A one-finger air clamp needs its head: the piece that closes the cylinder, guides the piston and carries the finger's hinge. Put the datum on the cylinder's top face, on its axis, with x toward the moulding.

- Cylinder: 30 mm outside, M27 x 1 female thread, 9 mm deep.
- Piston: a 17.8 mm guide slides through. At rest it is round up to z = 1.5; above that only a tang goes on, 7.8 mm wide, from x = -8.9 to 0. The piston rises by 8.4 mm, and its 20 mm shoulder must stop on a face 9 mm below the datum. A return spring, 23.8 mm outside, bears on the same face.
- Finger: two ears, each from 4.1 to 8.9 mm off centre. They turn by 35 degrees on a 4 m6 pin, 30 mm long, at x = 10, z = 19. A second pin joins ears and tang at x = -3.4, z = 14.8; the ears are 4 mm in radius round it. The finger's body starts at z = 25.

The hinge sees up to 520 N. Quantity: 1,200 a year.

Thread, guide and stop face share the cylinder's axis, so they are turned from 6061-T6 bar. The 30 mm square top and the fork are then milled, and the part is anodised.

The spigot ends 9 mm below the datum, where its face stops the piston and seats the spring. The 18 mm guide runs from there to the fork's floor at z = 10, a length of 19 mm. The ears' lowest point is at z = 10.8, so they clear the floor.

The pocket is 18 mm wide, 0.1 mm clear of each ear. A middle lug, 8 mm wide, stands between the ears. With the two 6 mm outer lugs it holds the pin on both sides of each ear, so the pin is sheared rather than bent. If all three share the load, they bear 520 / (4 x 20) = 6.5 MPa. The middle lug overhangs the guide's bore from x = 4.5, with its underside at z = 10.5. The piston's round part rises only to z = 9.9, and its tang stays behind the lug.

The pin's hole is reamed through all three to 3.98 mm, a press fit. The top edge is rounded to 5 mm about the hinge, which leaves an even 3 mm of metal round the hole.

The model, in CadQuery:

```python
"""Clamp head."""

import cadquery as cq

BODY_D = 30
BODY_THREAD = 27
SPIGOT_L = 9
NECK_H, HEAD_H, HEAD_BEVEL, HEAD_FLOOR, HEAD_BACK = 11, 24, 2.5, 10, -11.5
HINGE_X = 10
HINGE_Z = 19
PIN_TIGHT = 3.98
PIN_MOUTH = 4.6
EAR_IN = 4
EAR_OUT = 9
LEAD_IN = 0.6
GUIDE_D = 18

THREAD_R = BODY_THREAD / 2
RELIEF_R = THREAD_R - 0.8
NECK_R = BODY_D / 2 - 0.1
GUIDE_R = GUIDE_D / 2

# half sections (r, z)
HEAD_OUTSIDE = [
    (0, -SPIGOT_L),
    (THREAD_R - 0.8, -SPIGOT_L),
    (THREAD_R, -SPIGOT_L + 0.8),
    (THREAD_R, -2),
    (RELIEF_R, -2),
    (RELIEF_R, 0),
    (NECK_R, 0),
    (NECK_R, NECK_H),
    (0, NECK_H),
]
HEAD_INSIDE = [
    (0, -SPIGOT_L),
    (GUIDE_R + 0.3, -SPIGOT_L),
    (GUIDE_R, -SPIGOT_L + 0.3),
    (GUIDE_R, HEAD_FLOOR + 0.5),
    (0, HEAD_FLOOR + 0.5),
]


def turned(points):
    return cq.Workplane("XZ").polyline(points).close().revolve(360, (0, 0, 0), (0, 1, 0))


def rounded_block(x, z, length, width, radius, height, taper):
    outline = cq.Sketch().rect(length, width).vertices().fillet(radius)
    return cq.Workplane("XY", origin=(x, 0, z)).placeSketch(outline).extrude(height, taper=taper)


def head_pocket(z, height, flare=0):
    pocket = rounded_block(
        (HEAD_BACK + BODY_D) / 2, z, BODY_D - HEAD_BACK, 2 * EAR_OUT, 2.2, height, -flare
    )
    # the middle lug
    lug = rounded_block(HINGE_X - 5.5 + BODY_D / 2, z, BODY_D, 2 * EAR_IN, 1, height, flare)
    return pocket.cut(lug)


head = (
    cq.Workplane("XY", origin=(0, 0, NECK_H))
    .rect(BODY_D, BODY_D)
    .extrude(HEAD_H - NECK_H)
    .edges("|Z and <X")
    .chamfer(HEAD_BEVEL)
    .edges(">Z and >X")
    .fillet(HEAD_H - HINGE_Z)
    .union(turned(HEAD_OUTSIDE))
    .cut(turned(HEAD_INSIDE))
    .cut(head_pocket(HEAD_FLOOR, HEAD_H))
    .cut(head_pocket(HEAD_H - LEAD_IN, LEAD_IN, flare=45))
    .copyWorkplane(cq.Workplane("ZX", origin=(HINGE_X, BODY_D / 2, HINGE_Z)))
    .cskHole(PIN_TIGHT, PIN_MOUTH, 90)
)

result = head
```
